A drone's control surface hangs on three bearings, and this is the bracket for the middle one. Datum: the hinge axis.

The bracket stands on a web 1.5 mm thick whose rear face is 16 mm ahead of the axis. The web has a slot for it, 3.2 wide and 8.2 high, centred on the axis height. A flanged bush of 3.5 mm outside diameter has to sit on the axis.

The moving surface swings 25 degrees each way around you. It has a notch 7 mm wide for the bracket, and the notch's rear wall is 5.5 mm behind the axis. From the web back to 6 mm ahead of the axis, the wing's skins leave about 20 mm of height.

The load at the bush is up to 25 N in any direction square to the axis. Quantity: 300 a year.

The notch sets the thickness. A 3 mm plate in a 7 mm notch leaves 2 mm on each side for the bush's flange, play and the surface's growth in heat.

Behind the web the plate fills the height between the skins for 10 mm, then narrows to a round nose 9 mm high about the axis. The nose's radius of 4.5 mm clears the notch's rear wall at 5.5 at every angle. It leaves 2.7 mm of wood round the 3.6 mm bush hole, which includes room for glue.

A tenon 8 mm high enters the slot and ends flush with the web's far face. It is the weakest section: 25 N x 16 mm = 400 N mm over 3 x 8² / 6 = 32 mm³ gives 12.5 MPa, which birch plywood carries easily.

Plywood bonds well to the web, and a laser cuts hole, nose and tenon in one pass, so the axis keeps its distance from the web.

The model, in build123d:

```python
"""Hinge lug."""

import functools
import math
from bisect import bisect
from build123d import *

UPPER, LOWER = 1, -1
GLUE = 0.1  # bond line
SEAM = 0.2  # a skin stops this far short of its joint face
ROOT_Y, TIP_Y = 430, 980  # outer wing joint and fin joint
CHORD_Z = 234  # height of the leading edge
BODY_SIDE = [(136, 208, 208), (141, 217, 199), (152, 226, 191), (190, 252, 171), (244, 279, 154), (297, 296, 143), (351, 308.5, 137),
             (404, 316.5, 134.5), (511, 323, 134), (618, 319, 134.5), (779, 304, 136), (993, 275.5, 139.5), (1207, 245, 143.5),
             (1287, 234.5, 149), (1341, 227.5, 154.5), (1380, 215, 167), (1400, 191, 191)]
SECTIONS = [
    (0, 136, 208, 1400, 191, 1, 0, 0),
    (20, 151, 209.5, 1385, 191, 0.985, 0.4, 0.25),
    (40, 186, 214.5, 1325, 191.7, 0.935, 2, 1.3),
    (65, 244, 222.5, 1231, 194, 0.81, 6, 3.8),
    (95, 317, 229, 1148, 197, 0.52, 16, 10),
    (125, 383, 232.5, 1098, 199, 0.18, 28, 17.5),
    (155, 434, 233.8, 1068, 199.8, 0.03, 33.5, 21),
    (195, 482, CHORD_Z, 1048, 200, 0, 34.5, 21.6),
    (250, 530, CHORD_Z, 1043, 200, 0, 33, 20.8),
    (320, 581, CHORD_Z, 1056, 201, 0, 30.3, 19.2),
    (380, 621, CHORD_Z, 1077, 202.7, 0, 28.5, 18.1),
    (ROOT_Y, 654, CHORD_Z, 1098, 204.5, 0, 27.5, 17.5)]
TIP_SECTION = (TIP_Y, 1020, CHORD_Z, 1336, 226, 0, 19.5, 12.5)
PLY = 1.5
JOINT_PLY = 3
RIM = 6
HINGE_SHARE = 0.76
ELEVON_Y = (616, 948)
ELEVON_GAP = 1
ELEVON_COVE = 6
HINGE_LUG_AT = 185
REAR_SPAR_AHEAD = 16
BUSH_D = 3.5


def curve(xs, ys):
    """The batten through these points, as a function."""
    h = [b - a for a, b in zip(xs, xs[1:])]
    carry, bend = [0.0], [0.0]
    for i in range(1, len(h)):
        pivot = 2 * (h[i - 1] + h[i]) - h[i - 1] * carry[-1]
        carry.append(h[i] / pivot)
        bend.append((6 * ((ys[i + 1] - ys[i]) / h[i] - (ys[i] - ys[i - 1]) / h[i - 1]) - h[i - 1] * bend[-1]) / pivot)
    bend.append(0.0)
    for i in range(len(h) - 1, 0, -1):
        bend[i] -= carry[i] * bend[i + 1]

    def value(x):
        i = min(max(bisect(xs, x) - 1, 0), len(h) - 1)
        a, b = (xs[i + 1] - x) / h[i], (x - xs[i]) / h[i]
        return a * ys[i] + b * ys[i + 1] + ((a ** 3 - a) * bend[i] + (b ** 3 - b) * bend[i + 1]) * h[i] ** 2 / 6
    return value


def share(t):
    """Share of the chord at step t (0 to 1); the steps crowd at both edges."""
    return (1 - math.cos(math.pi * t)) / 2


def step_at(s):
    return math.acos(1 - 2 * min(max(s, 0), 1)) / math.pi


def aerofoil(t):
    """NACA four-digit depth, 1 at its deepest."""
    s = share(t)
    return 2.969 * math.sin(math.pi * t / 2) - 1.26 * s - 3.516 * s ** 2 + 2.843 * s ** 3 - 1.036 * s ** 4


def body_depth(column):
    (x0, z0, _), (x1, z1, _) = BODY_SIDE[0], BODY_SIDE[-1]
    shares = [(row[0] - x0) / (x1 - x0) for row in BODY_SIDE]
    return curve([step_at(s) for s in shares], [abs(row[column] - z0 - s * (z1 - z0)) for row, s in zip(BODY_SIDE, shares)])


def columns(rows):
    return [curve([row[0] for row in rows], [row[k] for row in rows]) for k in range(1, len(rows[0]))]


BODY_DEPTH = {UPPER: body_depth(1), LOWER: body_depth(2)}
ALONG_SPAN = columns([(-row[0], *row[1:]) for row in SECTIONS[:0:-1]] + SECTIONS)


@functools.cache
def section(y):
    if abs(y) <= ROOT_Y:
        return [column(abs(y)) for column in ALONG_SPAN]
    return [a + (b - a) * (abs(y) - ROOT_Y) / (TIP_Y - ROOT_Y) for a, b in zip(SECTIONS[-1][1:], TIP_SECTION[1:])]


def airframe(t, y, side):
    """A point on the inside of the body's or the wing's skin."""
    x0, z0, x1, z1, body, above, below = section(y)
    depth = body * BODY_DEPTH[side](t) + (above if side == UPPER else below) * aerofoil(t)
    return x0 + share(t) * (x1 - x0), y, z0 + share(t) * (z1 - z0) + side * depth


def height(x, y, side, out=0.0):
    """Z of the skin over a point of the plan."""
    def z(x, y):
        x0, _, x1 = section(y)[:3]
        return airframe(step_at((x - x0) / (x1 - x0)), y, side)[2]
    if not out:
        return z(x, y)
    return z(x, y) + side * out * math.hypot(1, (z(x + 0.05, y) - z(x - 0.05, y)) * 10, (z(x, y + 0.05) - z(x, y - 0.05)) * 10)


def on_chord(y, s):
    """The point midway between the skins at share s of the chord."""
    return (Vector(airframe(step_at(s), y, UPPER)) + Vector(airframe(step_at(s), y, LOWER))) / 2


def level(origin, toward):
    """A level frame whose Y points from origin to toward."""
    way = Vector(toward.X - origin.X, toward.Y - origin.Y, 0).normalized()
    return Plane((origin.X, origin.Y, 0), x_dir=(way.Y, -way.X, 0), z_dir=(0, 0, 1))


HINGE_ENDS = [on_chord(y, HINGE_SHARE) for y in ELEVON_Y]
ELEVON_BAY_L = round((HINGE_ENDS[1] - HINGE_ENDS[0]).length)
HINGE_PLAN = level(*HINGE_ENDS)
HINGE = Plane(HINGE_ENDS[0], x_dir=HINGE_PLAN.x_dir, z_dir=HINGE_PLAN.x_dir.cross(HINGE_ENDS[1] - HINGE_ENDS[0]))


def rounded(corners, radius):
    with BuildSketch() as sketch:
        with BuildLine():
            FilletPolyline(*corners, radius=radius, close=True)
        make_face()
    return sketch.sketch


def web(edges, start, end, bays=(), least=6, count=28):
    """The outline between two edges, as far as it is least deep, with a lightening window in each bay."""
    top, bottom = edges
    while top(start) - bottom(start) < least:
        start += 1
    while top(end) - bottom(end) < least:
        end -= 1
    stations = [start + (end - start) * (0.7 * share(k / count) + 0.3 * k / count) for k in range(count + 1)]
    with BuildSketch() as sketch:
        with BuildLine():
            upper = Spline([(u, top(u)) for u in stations])
            lower = Spline([(u, bottom(u)) for u in stations])
            Line(upper @ 0, lower @ 0)
            Line(upper @ 1, lower @ 1)
        make_face()
        for a, b in bays:
            corners = [(a, bottom(a) + RIM), (b, bottom(b) + RIM), (b, top(b) - RIM), (a, top(a) - RIM)]
            add(rounded(corners, min(6, round(0.3 * min(corners[3][1] - corners[0][1], corners[2][1] - corners[1][1]), 1))), mode=Mode.SUBTRACT)
    return sketch.sketch


def hinge_height(x, run, side, out):
    """Height of the wing's skin in the frame of the elevon's hinge."""
    p = HINGE.from_local_coords((x, run, 0))
    for _ in range(2):
        q = p + HINGE.z_dir * (height(p.X, p.Y, side, out) - p.Z)
        p = p + HINGE.z_dir * (height(q.X, q.Y, side, out) - p.Z)
    return HINGE.to_local_coords(p).Z


def hinge_chord(run):
    """From the hinge back to the trailing edge."""
    at = lambda x: HINGE.from_local_coords((x, run, 0))
    short = [section(at(x).Y)[2] - at(x).X for x in (0, 100)]
    return 100 * short[0] / (short[0] - short[1])


HINGE_TENON = 8
HINGE_RIBS_AT = (-ELEVON_GAP - SEAM - JOINT_PLY / 2, HINGE_LUG_AT, ELEVON_BAY_L + ELEVON_GAP + SEAM + JOINT_PLY / 2)
run = HINGE_RIBS_AT[1]
lug = True

faces = (run - JOINT_PLY / 2, run + JOINT_PLY / 2)
edges = (lambda x: min(hinge_height(x, r, UPPER, -GLUE) for r in faces), lambda x: max(hinge_height(x, r, LOWER, -GLUE) for r in faces))
with BuildPart() as plate:
    with BuildSketch():
        add(web(edges, -REAR_SPAR_AHEAD, -ELEVON_COVE if lug else math.floor(hinge_chord(run)), least=2.5, count=6))
        with Locations((-REAR_SPAR_AHEAD, 0)):
            Rectangle(2 * PLY, HINGE_TENON)
        if lug:
            SlotCenterPoint((-ELEVON_COVE / 2 - 1, 0), (0, 0), 9)
        Circle((BUSH_D + GLUE) / 2, mode=Mode.SUBTRACT)
    extrude(amount=JOINT_PLY)

result = plate.part
```
